- Lets the user open and close an air valve on top of a vacuum pump by hand, perhaps with an oily glove.
- Valve stem: upright, 8 mm, its end knurled; with the valve shut it ends 17 mm above the pump's cover. It rises 6 mm in six turns.
- Two screw heads, 7 mm hexagon and 2.8 mm high, stand on the cover 13 mm either side of the stem. The shut knob must clear them, and a flat spanner must reach them when the valve is open.
- Torque: 0.1 N m while turning, 0.4 N m at the seat, and up to 3 N m if somebody forces it against a stop.
- Nearest neighbour: a lifting eye, its centre 46 mm from the stem.
- Warm surface, oil, cleaning agents.
- 2,400 a year; the knob goes on last, from above.

For a gloved hand I make the grip 46 mm across with six flat ribs, 48 mm over the ribs. At 0.4 N m that needs less than 20 N at the rim. The lifting eye keeps 22 mm from its centre to the ribs.

The knob is a hollow cap, 21 mm high, with a 2.5 mm wall and a 3 mm top. It comes down to 1 mm above the cover and hides the two screw heads inside. Open, it stands 7 mm up, enough for a flat spanner.

A central boss with a 7.92 mm socket is pressed over the 8 mm knurled end for 7.5 mm. Forced with 3 N m, that joint sees 750 N on 188 mm², about 4 MPa in shear. The boss starts 8.5 mm above the rim, clear of the screw heads.

Glass-filled nylon stands the oil and holds the press fit. Walls and ribs are drafted, so it moulds with a plain core and no slides.

The model, in CadQuery:

```python
"""Ballast knob.

Z points up from the knob's rim, which is 1 mm above the pump's cover with the valve shut.
TOP, BLOCK_TOP and KNOB_Y are heights above the axis of the pump's shaft.
"""

import cadquery as cq

TOP = 117
COVER_T = 1
TOP_COVER_T = 2
BLOCK_TOP = TOP - COVER_T
KNOB_D, KNOB_H, KNOB_Y = 46, 21, BLOCK_TOP + TOP_COVER_T + 1


def level_edges(part, z, kind="CIRCLE"):
    return part.edges().filter(lambda e: e.geomType() == kind and abs(e.Center().z - z) < 0.01)


def grip(diameter, height, rib_w):
    """A round grip with six flat ribs."""
    body = cq.Workplane(obj=cq.Solid.makeCone(diameter / 2, diameter / 2 - height / 50, height))
    body = body.faces(">Z").edges().chamfer(1)
    outline = (
        cq.Sketch()
        .parray(diameter / 2, 0, 360, 6)
        .rect(6, rib_w)
        .reset()
        .circle(diameter / 2 + 1, mode="i")
    )
    ribs = cq.Workplane("XY").placeSketch(outline).extrude(height - 1.2, taper=1.2)
    return body.union(ribs)


STEM_TOP = 19
STEM_KNURL = 7.5

socket = BLOCK_TOP + STEM_TOP - KNOB_Y
part = (
    grip(KNOB_D, KNOB_H, 11)
    .cut(cq.Solid.makeCone(KNOB_D / 2 - 2.5, KNOB_D / 2 - 3, KNOB_H - 3))
    .union(
        cq.Workplane(
            obj=cq.Solid.makeCone(
                6.2, 6.4, KNOB_H - 3 - socket + STEM_KNURL, cq.Vector(0, 0, socket - STEM_KNURL)
            )
        )
    )
    .cut(cq.Solid.makeCylinder(3.96, socket))
    .cut(cq.Solid.makeCone(3.2, 3, KNOB_H - 3 - socket, cq.Vector(0, 0, socket)))
)

result = level_edges(part, KNOB_H - 3).fillet(0.8)
```
